The body of a washing robot is closed by a lid on a foam gasket. You design the lid's sealing edge; someone else does the raised middle, whose foot is 376 x 342 mm outside and stands on top of your part.

Datum is the lid's centre. The body's top is 414 mm in x by 386 in y. The gasket covers it inward to 362 x 338 and is squeezed from 8 to 6 mm. Threads M5 wait in the body at (0, ±182), for hand knobs with a 12 mm boss, and at (±196, 0) for screws. Three hose clips are screwed on from below with M4 at (-153, -182), (-50, 182) and (145, 182).

A hose mast on the lid tips it with up to 32 N·m in any direction. Spray comes from all sides, IP65. Build rate 150 a year.

A gasket wants a flat face, so the edge is one flat ring with no bends to pull it out of plane. It is laser-cut from 3 mm 5052, welds to the raised middle and is powder coated with it.

Outside it measures 416 x 388 mm, 1 mm over the body all round. The opening is 364 x 330, which puts 6 mm of ring inside the outer edge of the welded foot, so the foot stands wholly on metal. The ring itself is 26 mm wide at the ends and 29 at the sides.

Four 5.5 mm holes take the knobs and screws, and three of 4.5 mm the clips.

The hose's 32 N·m over the 364 mm between the knobs is a pull of 88 N at one of them. It acts 11 mm outside the foot. Taken on a strip only 25 mm wide, that alone bends the sheet to 88 x 11 / (25 x 3² / 6) = 26 MPa.

The squeezed gasket pushes up as well. A soft closed-cell foam presses with about 0.02 MPa when squeezed by a quarter. Over some 36 800 mm² that is 736 N, or 184 N at each of the four knobs and screws. Together, 272 N would bend a strip of 2 mm sheet to 272 x 11 / (25 x 2² / 6) = 180 MPa, and 5052 keeps only about 90 MPa beside a weld. So the ring is 3 mm thick, which brings the strip down to 272 x 11 / (25 x 3² / 6) = 80 MPa, and the foam must be no stiffer than this. The raised middle stands 1 mm higher than it would on 2 mm sheet.

The part in build123d (millimetres):

```python
"""Lid rim."""

from functools import cache
from build123d import *

CLEAR = {3: 3.4, 4: 4.5, 5: 5.5, 6: 6.6, 8: 9}
LID_T = 3  # 2 mm would yield beside the weld, under the pull of hose and gasket
RIM = (416, 388)
RIM_OPENING = (364, 330)
KNOB_Y = 182
LID_SCREW_X = 196
CLIPS = [(-153, -KNOB_Y, 45), (-50, KNOB_Y, 0), (145, KNOB_Y, 0)]  # x, y, heading of the tube
UP = (Align.CENTER, Align.CENTER, Align.MIN)
SIDES = (1, -1)


def up(z):
    return Pos(0, 0, z)


def rod(places, d, length, mode=Mode.ADD):
    """A cylinder that stands on each place."""
    with Locations(*places):
        Cylinder(d / 2, length, align=UP, mode=mode)


def holes(places, d, depth):
    """A hole down from each place."""
    rod([p * up(-depth) for p in places], d, depth + 0.5, Mode.SUBTRACT)


LID_KNOBS, LID_SCREWS = [Pos(0, s * KNOB_Y, 0) for s in SIDES], [Pos(s * LID_SCREW_X, 0, 0) for s in SIDES]
CLIP_FEET = [Pos(x, y, 0) * Rot(0, 0, heading) for x, y, heading in CLIPS]


@cache
def make_lid_rim():
    with BuildPart() as rim:
        with BuildSketch():
            RectangleRounded(*RIM, 2)
            RectangleRounded(*RIM_OPENING, 3, mode=Mode.SUBTRACT)
        extrude(amount=LID_T)
        holes([up(LID_T) * p for p in (*LID_KNOBS, *LID_SCREWS)], CLEAR[5], LID_T)
        holes([up(LID_T) * p for p in CLIP_FEET], CLEAR[4], LID_T)
    return rim.part


result = make_lid_rim()
```
